A strut's lower end has a spherical bearing whose ball is 25 mm wide with a 20 mm bore. It hangs on an M20 bolt between two welded lug plates, each 6 mm thick, with outer faces 60 mm apart and 25.4 mm holes in line. One of these parts fills the gap on each side of the ball and passes the force to the lug. The eye around the ball is 44 mm wide and goes in between the lugs first, so nothing may stand in its way. Tightening the bolt must grip the ball but not draw the lugs together. The strut pulls upward with 3.9 kN, or 16 kN in a stall, shared by both sides. The place is dry, and 160 a year are needed.

The eye has to pass between fixed lugs, so the spacer comes in from outside through the lug's hole. It is a flanged bush turned in one clamping, and free-cutting steel suits 160 a year.

The body is 25 mm in diameter and 18 mm long. From the ball's face it reaches 0.5 mm past the lug's outer face before the 37 mm flange begins. The bolt therefore clamps spacer, ball and spacer into one stack, and the lugs stay unbent, as long as the nut is tightened to 80 N m and no more. With force = torque / (0.2 × 20 mm), that is 20 kN, or 117 MPa on the body's 170 mm² and 235 MPa on the 85 mm² that its chamfers leave at the ball, which free-cutting steel bears. The 400 N m usual for an M20 screw of class 8.8 would give 100 kN, or nearly 600 MPa in the body: it would crush, and could let the flanges draw the lugs together. The price is 0.5 mm of side play each way, which does no harm to a strut that ends in a ball.

In a stall each lug carries 8 kN on 25 × 6 mm, or 53 MPa. The flange is 3 mm thick and wider than the corners of an M20 nut. The bore is 20.2 mm, for the bolt.

CAD program (FreeCAD, mm):

```python
"""Foot spacer."""

import FreeCAD as App
import Part
from FreeCAD import Vector

LEAD_IN = 0.6
POST_W = 60
FOOT_SPACER, FOOT_FLANGE, FOOT_PLAY = 25, (37, 3), 0.5  # the spacers go in through the lugs, and clamp only the ball
BALL = (20, 42, 25, 16, 35.5)  # spherical plain bearing GEH 20: bore, outside, ball width, ring width, ball
FOOT_SPACER_L = (POST_W - BALL[2]) / 2 + FOOT_PLAY


def profile(steps, outside=True):
    """(radius, z) along one side of a turned piece; each outer corner that has the room gets its lead-in."""
    way, points = 1 if outside else -1, []
    for k, (d, start, end) in enumerate(steps):
        for z, other, inward in ((start, steps[k - 1] if k else None, 1), (end, steps[k + 1] if k + 1 < len(steps) else None, -1)):
            edge = other is None or way * (d - other[0]) > 3 * LEAD_IN and other[2] - other[1] > 2.5
            corner = [(d / 2 - way * LEAD_IN, z), (d / 2, z + inward * LEAD_IN)] if edge else [(d / 2, z)]
            points += corner[::inward]
    return points


def turn(outside, bore):
    points = [Vector(r, 0, z) for r, z in profile(outside) + profile(bore, False)[::-1]]
    face = Part.Face(Part.makePolygon(points + points[:1]))
    return face.revolve(Vector(0, 0, 0), Vector(0, 0, 1), 360)


result = turn(
    [(FOOT_SPACER, 0, FOOT_SPACER_L), (FOOT_FLANGE[0], FOOT_SPACER_L, FOOT_SPACER_L + FOOT_FLANGE[1])],
    [(20.2, 0, FOOT_SPACER_L + FOOT_FLANGE[1])],
)
Part.show(result)
```
